- Drives the hollow reducer that rolls a robot's forearm, at 1:1 from a like pulley 50 mm away. That one has flanges, 10.4 mm apart, which keep the belt on both.
- Belt: HTD 5M, 9 mm wide; its middle runs 4.5 mm from the reducer's input end.
- Reducer input, its end face as datum: 32 mm outside, 19 mm bore, six M3 threads on a 25.5 mm circle.
- Cables in a 17 mm tube pass through the bore, which must stay open.
- A row of fixed screw heads stands 23.5 mm from the axis, beside the belt.
- A plate lies 18.5 mm above the datum.
- Torque about 0.5 N·m at up to 4,300 rpm.
- No dust from wear may collect in the closed housing. 400 a year.

The tooth count is caught between two neighbours. With 25 teeth the belt's back runs at 21.1 mm radius, 2.4 mm from the screw heads; 28 teeth would all but touch them. Inward, the pulley must fit over the 32 mm input. At 25 teeth the groove bottoms lie at 17.1 mm, which leaves 1.1 mm of wall round that pilot. With 24 it would be 0.3 mm.

It is turned from 6061, which gives pilot, bore and tip circle. The grooves are milled, and hard anodising protects them from wear. A layer of 0.04 mm grows by half its thickness on each side and so narrows the pilot by 0.04 mm, which is all its play. The pilot is therefore turned to 32.08 mm, and has its drawn size when coated.

The pilot is 32.04 mm wide and 2 mm deep. Above it the body is solid for 10 mm, and six M3 screws go right through. Sinking their heads would need a recess of 16.25 mm radius, only 0.9 mm from the groove bottoms. The heads therefore stand on the end face, 5.5 mm below the plate. The total length of 12 mm covers the belt with a margin at both edges.

The model, in build123d:

```python
"""J4 pulley."""

import math
from collections import namedtuple
from functools import cache
from build123d import *

FIT = 0.04  # play of a pilot, added to the bore
CLEAR = {3: 3.4, 4: 4.5, 5: 5.5, 6: 6.6, 8: 9, 10: 11}
Hollow = namedtuple("Hollow", "od flange pcd screw body depth out length bore shaft out_d out_pcd out_screw out_screws dowel in_d in_pcd")
HOLLOW_17 = Hollow(84, 7, 74, 3, 64, 28.5, 20, 56.5, 19, 24, 54, 40, 3, 12, (3, 12), 32, 25.5)
BELT_PITCH = 5
BELT_LAND = 0.572
GROOVE_R, GROOVE_DEEP, GROOVE_FLARE, GROOVE_TIP = 1.6, 2.2, 8, 0.48  # HTD 5M groove: bottom radius, depth, angle of the flanks, tip radius
SMALL_TEETH = 25
PULLEY_LONG = 12
PULLEY_PILOT = 2
UP = (Align.CENTER, Align.CENTER, Align.MIN)
DOWN = (Align.CENTER, Align.CENTER, Align.MAX)
TO_REAR = Rot(0, 0, 90)
CUT = Mode.SUBTRACT


def around(place, pcd, angles):
    return [place * Rot(0, 0, angle) * Pos(pcd / 2, 0) for angle in angles]


def ring(place, pcd, count, start=0):
    return around(place, pcd, [start + 360 * k / count for k in range(count)])


def polar(radius, angle):
    return (radius * math.cos(math.radians(angle)), radius * math.sin(math.radians(angle)))


def polygon(*points):
    """A sketch through (x, y) points. A third number rounds that corner, or chamfers it if negative."""
    with BuildSketch() as sketch:
        Polygon(*[point[:2] for point in points], align=None)
        for x, y, size in [point for point in points if len(point) > 2]:
            corner = sketch.vertices().sort_by_distance((x, y, 0))[0]
            fillet(corner, size) if size > 0 else chamfer(corner, -size)
    return sketch.sketch


def arch(radius, left, right, corner):
    """A circle about the origin, joined by tangents to a base below it."""
    ends = [polar(radius, math.degrees(math.atan2(y, x) + way * math.acos(radius / math.hypot(x, y)))) for (x, y), way in ((left, -1), (right, 1))]
    with BuildSketch() as sketch:
        with BuildLine():
            FilletPolyline(ends[0], left, right, ends[1], radius=corner)
            ThreePointArc(ends[1], (0, radius), ends[0])
        make_face()
    return sketch.sketch


def turned(*points, place=Location(), mode=Mode.ADD):
    """Revolves a (radius, z) outline about the z of place."""
    revolve(place * (Plane.XZ * polygon(*points)), Axis(place), mode=mode)


def rod(places, d, long, mode=Mode.ADD):
    """Cylinders that stand on the places; they hang below them if long is negative."""
    with Locations(*places):
        Cylinder(d / 2, abs(long), align=UP if long > 0 else DOWN, mode=mode)


def drilled(places, d, deep):
    rod(places, d, -deep, CUT)


def pitch_radius(teeth):
    return teeth * BELT_PITCH / (2 * math.pi)


@cache
def toothed(teeth):
    """The outline of an HTD 5M pulley, its first groove toward +x: round bottom, flared flanks, rounded tips."""
    tip, flare = pitch_radius(teeth) - BELT_LAND, math.radians(GROOVE_FLARE)
    mouth = GROOVE_R / math.cos(flare) + GROOVE_DEEP * math.tan(flare)
    with BuildSketch() as outline:
        Circle(tip)
        with PolarLocations(tip - GROOVE_DEEP + GROOVE_R, teeth):
            add(TO_REAR * arch(GROOVE_R, (-mouth, -GROOVE_DEEP), (mouth, -GROOVE_DEEP), 0.2), mode=CUT)
        fillet([v for v in outline.vertices() if math.hypot(v.X, v.Y) > tip - 0.01], GROOVE_TIP)
    return outline.sketch


def pulley_grooves(teeth, start, long):
    with BuildSketch(Plane.XY.offset(start)) as grooves:
        Circle(pitch_radius(teeth))
        add(toothed(teeth), mode=CUT)
    extrude(grooves.sketch, long, mode=CUT)


unit = HOLLOW_17
teeth = SMALL_TEETH
web = PULLEY_LONG - PULLEY_PILOT

tip, pilot, bore, top = pitch_radius(teeth) - BELT_LAND, unit.in_d / 2 + FIT / 2, unit.bore / 2, PULLEY_LONG - PULLEY_PILOT
recess = [(unit.in_pcd / 2 + 3.5, top), (unit.in_pcd / 2 + 3.5, web), (bore, web)] if web < top else [(bore, top)]
with BuildPart() as pulley:
    turned((pilot, -PULLEY_PILOT), (tip, -PULLEY_PILOT), (tip, top), *recess, (bore, 0), (pilot, 0))
    pulley_grooves(teeth, -PULLEY_PILOT, PULLEY_LONG)
    drilled(ring(Pos(0, 0, web), unit.in_pcd, 6), CLEAR[3], web)

result = pulley.part
```
